- Stops a sewing machine's presser bar from dropping into the mechanism when the throat plate is taken off.
- The bar: 6 mm, ground, upright. It slides through the head and stands 12 mm above the head's top face.
- In normal work the collar rides with the bar and must stay at least 3 mm above that face.
- The needle bar, also 6 mm, moves up and down beside it, 12 mm from centre to centre. The side away from it is free for a screwdriver.
- Load: a spring pushes the bar down with 42 N when the plate is off.
- The height is set at assembly, so the collar must hold anywhere on the plain bar.
- Made 400 times a year.

A plain ring has to stay small on the needle bar's side: its surface is only 9 mm from the presser bar's axis. A radius of 5.5 mm leaves 3.5 mm there, but the 2.5 mm wall would hold hardly any thread. So I add an ear on the free side, 9.5 mm from the axis, which gives an M3 clamping screw 6.5 mm of thread.

With 500 N on its tip, the screw holds about 2 x 0.15 x 500 = 150 N by friction, over three times the spring's 42 N. The bar needs no flat or groove, and the collar clamps at any height.

It is cut by laser from 5 mm C45 plate, since the outline is flat and the ear then costs nothing extra. The bore is reamed to 6.02 mm and the thread tapped in a jig. At 5 mm high it fits between the 3 mm clearance and the bar's end. It is blackened against rust.

CAD program (OpenSCAD, mm):

```openscad
// Stop collar. It keeps its bar from dropping when the throat plate is off; the screw stands in its ear.

$fn = 96;

SNUG = 0.02;

d = 6;

height = 5;
collar_r = d / 2 + 2.5;
ear_length = d / 2 + 6.5;
ear_width = 2 * 2.8;
ear_fillet = 1;
neck_fillet = 1.5;
screw_d = 3;
screw_depth = 8;
eps = 0.01;

module ear() {
    hull() {
        translate([0, -ear_width / 2])
            square([ear_length - ear_fillet, ear_width]);
        for (side = [-1, 1])
            translate([ear_length - ear_fillet, side * (ear_width / 2 - ear_fillet)])
                circle(r = ear_fillet);
    }
}

module collar() {
    linear_extrude(height)
        offset(r = -neck_fillet)
            offset(delta = neck_fillet)
                union() {
                    circle(r = collar_r);
                    ear();
                }
}

module bore() {
    translate([0, 0, -eps])
        cylinder(d = d + SNUG, h = height + 2 * eps);
}

module screw_hole() {
    translate([ear_length - screw_depth, 0, height / 2])
        rotate([0, 90, 0])
            cylinder(d = screw_d, h = screw_depth + eps);
}

difference() {
    collar();
    bore();
    screw_hole();
}
```
